- Insulates the hinged lid of a small electric melting furnace and closes its mouth as a loose seal.
- Datum: the flat top of the mouth's fibre collar, 80 to 116 mm in diameter, and its axis. All heights are above it, lid shut.
- The lid's steel cup has a 120 mm bore with a 2 mm inside corner radius. Its closed end is at 38 mm and its rim at 1 mm, clear of the collar. A 10 mm fume hole is on the axis. Refractory cement between the closed end and the plug's back holds the plug in when the lid swings open.
- The crucible stands up into the lid: 88 mm across up to 4 mm, 72 mm across up to 16 mm.
- Five 3.5 mm screws, driven after the plug is in, point at the axis and end 55.7 mm from it: one in front at 19 mm, and pairs 148° to either side at 10 and 28 mm.
- 1,150 °C below, 1,250 °C in a fault. The 6 N lid rests on the plug and is lifted by hand.
- 2,000 a year; no budget for moulds.

The plug must stand 1,250 °C, hold heat in and add little to a lid lifted by hand. Rigid ceramic fibre board of a 1,430 °C grade does this, and it can be milled without a mould. In cast refractory, at about 2 kg/l, its 0.29 litres would weigh nearly 0.6 kg.

The body is 119.4 mm across, 0.3 mm clear of the cup all round, and 38 mm high, so fibre meets the collar and the steel rim stays 1 mm off it. A 2 mm chamfer on the back clears the cup's rounded corner.

The recess is 18 mm deep, 2 mm more than the crucible needs. It narrows from 104 mm towards 90 mm, so the wall thickens from 7.7 mm at the rim towards its root, where a 5 mm radius avoids a sharp corner in brittle board. The rim bears on a 6 mm wide ring of the collar.

Above the recess 20 mm of board remains.

A 10 mm hole continues the cup's vent. Five pilots, 2.7 mm wide and 4 mm deep, take the screw points, which could otherwise crack the board.

CAD program (OpenSCAD, mm):

```openscad
// Lid plug.

$fn = 192;

ST35_PILOT = 2.7;

// lid cup: sheet thickness and inside corner radius
SPUN_T = 1;
SPUN_CORNER = 2;

CUP_R = 61;
CUP_H = 38;
PLUG_PROUD = 1;
PLUG_PLAY = 0.3;
PLUG_PILOT = 4;

RECESS_R = 52;
RECESS_FLOOR_R = 45;
RECESS_DEPTH = 18;
RECESS_FILLET = 5;
FUME_HOLE = 10;

BAND_H = 36;
BAND_LEVELS = [9, 27];
BAND_SCREWS = [[0, BAND_H / 2], for (a = [-148, 148], z = BAND_LEVELS) [a, z]];

PLUG_R = CUP_R - SPUN_T - PLUG_PLAY;
PLUG_H = CUP_H - SPUN_T + PLUG_PROUD;

eps = 0.01;

// A place on a round wall, its z pointing outward.
module radial(angle, r, z) {
    rotate([0, 0, angle])
        translate([0, -r, z])
            rotate([90, 0, 0])
                children();
}

// The recess in section, its walls carried on below the plug's open end.
module recess_section() {
    mouth_r = 2 * RECESS_R - RECESS_FLOOR_R;
    offset(r = RECESS_FILLET)
        offset(delta = -RECESS_FILLET)
            polygon([
                [-mouth_r, -RECESS_DEPTH],
                [mouth_r, -RECESS_DEPTH],
                [RECESS_FLOOR_R, RECESS_DEPTH],
                [-RECESS_FLOOR_R, RECESS_DEPTH]
            ]);
}

module plug_section() {
    difference() {
        polygon([
            [FUME_HOLE / 2, 0],
            [PLUG_R, 0],
            [PLUG_R, PLUG_H - SPUN_CORNER],
            [PLUG_R - SPUN_CORNER, PLUG_H],
            [FUME_HOLE / 2, PLUG_H]
        ]);
        recess_section();
    }
}

module plug() {
    difference() {
        rotate_extrude()
            plug_section();

        // room for the points of the five screws that come through the cup's wall
        for (s = BAND_SCREWS)
            radial(s[0], PLUG_R, s[1] + PLUG_PROUD)
                translate([0, 0, -PLUG_PILOT])
                    cylinder(h = PLUG_PILOT + eps, d = ST35_PILOT);
    }
}

plug();
```
